This member carries the rear ends of both track beams of a 670 kg crawler and passes through its hull. Measured from the machine's middle, it lies on hull rails 70 mm wide centred at ±291 mm, and on 80 mm wide beams centred at ±475, all at the level of its underside. Posts 70 mm square stand on it at ±291, and 70 mm square struts butt against its rear face there. A 3 mm plate closes each end. A cable clip is screwed on top, 19 mm from the middle. All other joints are welded.

The ends must stay within the tracks' outer edges at ±610. At worst one end carries the whole 6.57 kN upward, together with 7.5 kN lengthwise, half of a jammed track's pull. Yearly need: 24.

Both loads act at the beam, 149 mm outside the hull rail's edge, so the tube is a short cantilever bent in two planes: 6.57 × 149 = 980 N m upright and 7.5 × 149 = 1,120 N m lengthwise. Square tube suits that.

At 70 × 70 × 4 mm, with 22 cm³, the corner sees 45 + 51 = 96 MPa. A 3 mm wall would see 122. I choose 6061-T6 because it keeps 115 MPa beside a weld, and the welds are where the moment is greatest.

One uncut length of 1,080 mm runs from side to side, with 25 mm beyond each beam for the weld. It is sawn and drilled: a 5 mm vent below, since its ends are closed, and a 3.8 mm pilot for the clip.

The model, in CadQuery:

```python
"""Rear cross tube."""

import cadquery as cq

TUBE = 70
TUBE_R = 3
CROSS_WALL = 4
OUTRIGGER_Y = 540
PILOT = 3.8
VENT = 5
CLIP_REACH = 19

length = 2 * OUTRIGGER_Y
height = TUBE
wall = CROSS_WALL

bore = cq.Workplane("XY").box(length, TUBE - 2 * wall, height - 2 * wall)
vent = (
    cq.Workplane("XY", origin=(0, 0, -height / 2))
    .circle(VENT / 2)
    .extrude(wall + 1)
)
pilot = (
    cq.Workplane("XY", origin=(-CLIP_REACH, 0, height / 2))
    .circle(PILOT / 2)
    .extrude(-(wall + 1))
)

tube = (
    cq.Workplane("XY")
    .box(length, TUBE, height)
    .edges("|X")
    .fillet(TUBE_R)
    .cut(bore)
    .cut(vent)
    .cut(pilot)
)

result = tube
```
